For 200 above-knee legs a year, this frame joins knee to shin tube and houses the swing damper, within 60 mm of width. Measured from the knee axis (x ahead, z up), the axle is 11 mm thick at the leg's inner side and 13 mm at its outer side, with washer faces 32.3 mm apart; the 30 mm tube stands at x 2 with its top at z -146, is gripped with an M5 x 16 screw and must not turn at 50 N m; the damper, 29.5 mm wide, turns on a 6 mm pin with an M8 x 1 head at x 10.3, z -115, leans back 0 to 14°, and has two adjusting screws at its back. At the stops the knee head pushes forward with 7.4 kN through a 23 x 18 mm pad at x 25.5, z 17, or with 4.3 kN through two ears at x -11, z -26 to -33, y 15.5 to 21.5, each softened by a 4 x 4 mm plug.

A deep box with a closed front would be mostly chips if milled, and 200 a year don't pay for a pressure die. I have it investment cast in A356 and heat treated to T6, then bore and slit it.

The room inside is 31 mm wide for the damper, and the frame is 51 mm across. The front wall is about 10 mm thick where the pad strikes. Each cheek carries half of the 7.4 kN on its axle seat, at about 58 MPa. The inner seat is blind, so the axle goes in from the outer side, and a circlip groove keeps it there.

Two flat lands at the cheeks' backs meet the ears, with a hole in each for its plug.

The clamp's 3 mm slit runs up through the floor to an 8 mm hole 43 mm above the screw. Without that length the stiff floor would hold the ring open. A 15 x 5.5 mm window lets a screwdriver reach the damper's screws.

The part in CadQuery (millimetres):

```python
"""Knee frame. x points ahead, y to the leg's outer side, z up; the tube stands on the z axis, and the knee axis lies at x -2, z 484."""

import math
import cadquery as cq

KNEE_X, KNEE_Z = -2, 484  # 5 mm behind the line from hip to ankle, so that the wearer's weight holds the knee straight
LEAD_IN = 0.4
SLIT = 3
CLAMP_THREAD = (5, 0.8)
CLAMP_CLEAR = 5.5
CLAMP_SEAT = 9
TUBE_D, TUBE_WALL, TUBE_TOP = 30, 2.5, 338  # standard 30 mm modular tube
CLAMP_Z, CLAMP_D, CLAMP_FRONT, CLAMP_W = (308, 331), 36.5, 25.5, 26
CLAMP_BORE = TUBE_D
CLAMP_SCREW_AT, SLIT_END, SLIT_HOLE = (19, 6.5, 319), 362, 8
FRAME = [(331, -18.5, 26.5, 19.2, 2.5), (334, -19, 28.6, 20.5, 2.5), (341, -19.1, 30.4, 21.3, 2.5), (353, -18.4, 30.2, 21.5, 2.5), (368, -18.4, 30, 22, 2.6), (400, -19.3, 30.5, 23, 2.6), (430, -20, 31.6, 24.2, 2.8),
         (465, -20.4, 33.1, 25.4, 3.2), (492, -21.6, 34, 25.6, 3.4), (502, -21.4, 33.9, 25.3, 3.4), (507, -20.6, 33.1, 24.3, 3.5), (510, -19.2, 31.4, 22.6, 3.6), (511, -18, 29.8, 21, 3.6)]
STOP_X = 23.5
NOTCH_Z, NOTCH_W, NOTCH_R = 419, 26, 11  # the opening at the back
NOTCH_FLARE = 435  # from here up it is as wide as the room inside, for the damper's cap swings into it
HOLLOW = [(340, -14.3, 27.6, 11, 14), (406, -16.7, 25.4, 11, 12), (NOTCH_Z, -18.4, 25, 11, 11), (463, -19.9, STOP_X, 11, 5), (480, -20.6, STOP_X, 11, 3), (515, -21.9, STOP_X, 11, 3)]
HOLLOW_W = 31
CHEEK_CORNER = ((-23, 488), (-19, 504), (-4, 511.5))  # the cheeks' rounded back corner
CHEEK_GAP, CHEEK_POCKET = 32.3, (9, 468, 5.5)  # between the milled faces; their front end, lower end and corner radius
WINDOW_Z, WINDOW = 363, (15, 5.5)  # a screwdriver's way to the damper's adjusting screws
LAND_X, LAND_Z, LAND_RUN_OUT, LAND_R = -13, (449, 461), 8, 4
BUMPER, BUMPER_AT, BUMPER_PROUD, BUMPER_TIGHT = (2.5, 4, 4), (18.3, 455), 0.8, 0.2  # a hollow plug in each land meets the ear first: bore, outside, length; y and z
AXLE_SEATS = (11, 13)
AXLE_ENDS = (-23, 22.2)
AXLE_SPOT = (16, 24.4)  # a spot face round its outer seat
CIRCLIP_GROOVE, CIRCLIP_Y = (13.6, 1.1), AXLE_ENDS[1] + 0.1  # a DIN 472 circlip 13 x 1 in that seat keeps the axle in: its groove's diameter and width, and its inner flank
PIVOT = cq.Vector(8.3, 0, 369)
PIVOT_D = 6
PIVOT_TIP = -20
PIVOT_THREAD = (8, 1)


def smooth(rows, at):
    """A table's row at any value of its first column, on curves that never overshoot."""
    k = min(max(sum(row[0] <= at for row in rows) - 1, 0), len(rows) - 2)

    def rate(i, column):
        sides = [(b[column] - a[column]) / (b[0] - a[0]) for a, b in zip(rows[max(i - 1, 0):i + 1], rows[max(i - 1, 0) + 1:i + 2])]
        before, after = sides[0], sides[-1]
        return 2 * before * after / (before + after) if before * after > 0 else 0

    span = rows[k + 1][0] - rows[k][0]
    t = (at - rows[k][0]) / span
    return [(1 + 2 * t) * (1 - t) ** 2 * rows[k][c] + t * (1 - t) ** 2 * span * rate(k, c) + t * t * (3 - 2 * t) * rows[k + 1][c] + t * t * (t - 1) * span * rate(k + 1, c) for c in range(1, len(rows[0]))]


def spread(start, end, count):
    return [start + (end - start) * k / (count - 1) for k in range(count)]


def levels(rows, start, end, count):
    """Heights at even steps along a table's outline: closer where the outline runs flat."""
    fine = spread(start, end, 400)
    run = [0]
    for a, b in zip(fine, fine[1:]):
        run.append(run[-1] + math.hypot(b - a, max(abs(q - p) for p, q in zip(smooth(rows, a)[:4], smooth(rows, b)[:4]))))
    return [smooth(list(zip(run, fine)), s)[0] for s in spread(0, run[-1], count)]


def way(angle):
    return cq.Vector(math.cos(math.radians(angle)), math.sin(math.radians(angle)), 0)


def oval_radius(angle, back, front, right, left, fullness):
    """Radius of an oval with a size of its own in each direction; fullness 2 is an ellipse."""
    x, y = math.cos(math.radians(angle)), math.sin(math.radians(angle))
    return (abs(x / (front if x > 0 else back)) ** fullness + abs(y / (left if y > 0 else right)) ** fullness) ** (-1 / fullness)


def ring(points):
    return cq.Wire.assembleEdges([cq.Edge.makeSpline(points, periodic=True, parameters=list(range(len(points) + 1)))])


def bore(d, plane, start, end):
    """A plain hole along a plane's normal."""
    return cq.Workplane(plane).workplane(offset=start).circle(d / 2).extrude(end - start)


def lead_in(d, plane, mouth):
    """The chamfer of a hole's mouth; the plane's normal points out of the hole."""
    return cq.Workplane(obj=cq.Solid.makeCone(d / 2 - LEAD_IN, d / 2 + LEAD_IN, 2 * LEAD_IN, plane.origin + plane.zDir * (mouth - 2 * LEAD_IN), plane.zDir))


def clamp_holes(slit, seat):
    """A clamp screw's way: tapped beyond the slit, clear before it, and sunk for its head."""
    return (
        bore(CLAMP_THREAD[0], slit, -20, 0)
        .union(bore(CLAMP_CLEAR, slit, 0, seat))
        .union(bore(CLAMP_SEAT, slit, seat, 20))
    )


def side_plane(x, z):
    """A plane through a cross axis; its normal points to the outer side."""
    return cq.Plane(origin=(x, 0, z), xDir=(1, 0, 0), normal=(0, 1, 0))


def clamp_body():
    rise = CLAMP_W / 2 - 3
    lean = math.degrees(math.atan2(rise, CLAMP_FRONT - 3) + math.acos((CLAMP_D / 2 - 3) / math.hypot(CLAMP_FRONT - 3, rise)))
    touch = way(lean) * (CLAMP_D / 2)
    corner = touch.y - (CLAMP_FRONT - touch.x) / math.tan(math.radians(lean))
    return (
        cq.Workplane("XY", origin=(0, 0, CLAMP_Z[0]))
        .moveTo(touch.x, -touch.y)
        .lineTo(CLAMP_FRONT, -corner)
        .lineTo(CLAMP_FRONT, corner)
        .lineTo(touch.x, touch.y)
        .threePointArc((-CLAMP_D / 2, 0), (touch.x, -touch.y))
        .close()
        .extrude(CLAMP_Z[1] - CLAMP_Z[0])
        .edges("|Z and >X")
        .fillet(3)
    )


def frame_skin():
    sections = []
    for z in levels(FRAME, FRAME[0][0], FRAME[-1][0], 56):
        back, front, half, fullness = smooth(FRAME, z)
        centre = cq.Vector((front + back) / 2, 0, z)
        sections.append(ring([centre + way(a) * oval_radius(a, (front - back) / 2, (front - back) / 2, half, half, fullness) for a in range(180, 540, 10)]))
    return cq.Workplane(obj=cq.Solid.makeLoft(sections))


def frame_hollow():
    """The room that the core leaves in the frame; it widens along the core's way out."""
    sections = [
        cq.Sketch()
        .rect(front - back, HOLLOW_W)
        .vertices("<X").fillet(r_back)
        .reset()
        .vertices(">X").fillet(r_front)
        .reset()
        .moved(cq.Location(cq.Vector((back + front) / 2, 0, z)))
        for z, back, front, r_back, r_front in HOLLOW
    ]
    room = cq.Workplane("XY").placeSketch(*sections).loft(ruled=True).faces("<Z").edges().fillet(1)

    top, flare = HOLLOW[-1][0], NOTCH_FLARE
    notch = (
        cq.Sketch()
        .polygon([(-NOTCH_W / 2, NOTCH_Z), (NOTCH_W / 2, NOTCH_Z), (HOLLOW_W / 2, flare), (HOLLOW_W / 2, top), (-HOLLOW_W / 2, top), (-HOLLOW_W / 2, flare), (-NOTCH_W / 2, NOTCH_Z)])
        .vertices("<Y").fillet(NOTCH_R)
        .reset()
    )
    return room.union(cq.Workplane("YZ").placeSketch(notch).extrude(-30))


def frame_outside():
    cheek_corner = (
        cq.Workplane("XZ")
        .moveTo(*CHEEK_CORNER[0])
        .threePointArc(CHEEK_CORNER[1], CHEEK_CORNER[2])
        .lineTo(CHEEK_CORNER[-1][0], 520)
        .lineTo(-30, 520)
        .lineTo(-30, CHEEK_CORNER[0][1])
        .close()
        .extrude(30, both=True)
    )
    (low, high), out = LAND_Z, LAND_X - LAND_RUN_OUT
    land = (
        cq.Sketch()
        .polygon([(out, low - LAND_RUN_OUT), (LAND_X, low), (LAND_X, high), (out, high + LAND_RUN_OUT), (out, low - LAND_RUN_OUT)])
        .vertices(">X").fillet(LAND_R)
        .reset()
    )
    return (
        frame_skin()
        .cut(cheek_corner)
        .cut(cq.Workplane("XZ").placeSketch(land).extrude(30, both=True))
        .union(clamp_body())
    )


BUMPER_SEATS = [cq.Plane(origin=(LAND_X + BUMPER[2] - BUMPER_PROUD, side * BUMPER_AT[0], BUMPER_AT[1]), xDir=(0, 1, 0), normal=(-1, 0, 0)) for side in (-1, 1)]
CLAMP_INSIDE = [(CLAMP_BORE + 1, CLAMP_Z[0]), (CLAMP_BORE, CLAMP_Z[0] + 0.5), (CLAMP_BORE, TUBE_TOP), (TUBE_D - 2 * TUBE_WALL, TUBE_TOP), (TUBE_D - 2 * TUBE_WALL, HOLLOW[0][0] + 1)]

axle, pivot, screw = side_plane(KNEE_X, KNEE_Z), side_plane(PIVOT.x, PIVOT.z), side_plane(CLAMP_SCREW_AT[0], CLAMP_SCREW_AT[2])

# the faces for the thrust washers
cheek_pocket = (
    cq.Workplane("XY")
    .box(50, CHEEK_GAP, 60, centered=(False, True, False))
    .edges("|X")
    .fillet(CHEEK_POCKET[2])
    .translate((CHEEK_POCKET[0] - 50, 0, CHEEK_POCKET[1]))
)
window = cq.Workplane("YZ", origin=(-5, 0, WINDOW_Z)).slot2D(*WINDOW).extrude(-20)
clamp_inside = (
    cq.Workplane("XZ")
    .polyline([(0, CLAMP_INSIDE[0][1]), *[(d / 2, z) for d, z in CLAMP_INSIDE], (0, CLAMP_INSIDE[-1][1])])
    .close()
    .revolve(360, (0, 0), (0, 1))
)
slit = (
    cq.Workplane("XY")
    .box(40, SLIT, SLIT_END - CLAMP_Z[0], centered=(False, True, False))
    .translate((0, 0, CLAMP_Z[0]))
    .union(cq.Workplane("YZ", origin=(0, 0, SLIT_END)).circle(SLIT_HOLE / 2).extrude(40))
)

frame = (
    frame_outside()
    .cut(frame_hollow())
    .cut(cheek_pocket)
    .cut(window)
    .cut(clamp_inside)
    .cut(bore(AXLE_SEATS[0], axle, AXLE_ENDS[0], 0))  # blind in the inner cheek
    .cut(lead_in(AXLE_SEATS[0], axle, -CHEEK_GAP / 2))
    .cut(bore(AXLE_SEATS[1], axle, 0, 30))
    .cut(bore(AXLE_SPOT[0], axle, AXLE_SPOT[1], 30))
    .cut(lead_in(AXLE_SEATS[1], axle, AXLE_SPOT[1]))
    .cut(bore(CIRCLIP_GROOVE[0], axle, CIRCLIP_Y, CIRCLIP_Y + CIRCLIP_GROOVE[1]))
    .cut(bore(PIVOT_D, pivot, PIVOT_TIP, 0))
    .cut(bore(PIVOT_THREAD[0], pivot, 0, 30))
    .cut(clamp_holes(screw, CLAMP_SCREW_AT[1]))
    .cut(slit)
)
for seat in BUMPER_SEATS:
    frame = frame.cut(bore(BUMPER[1] - BUMPER_TIGHT, seat, 0, BUMPER[2]))

result = frame
```
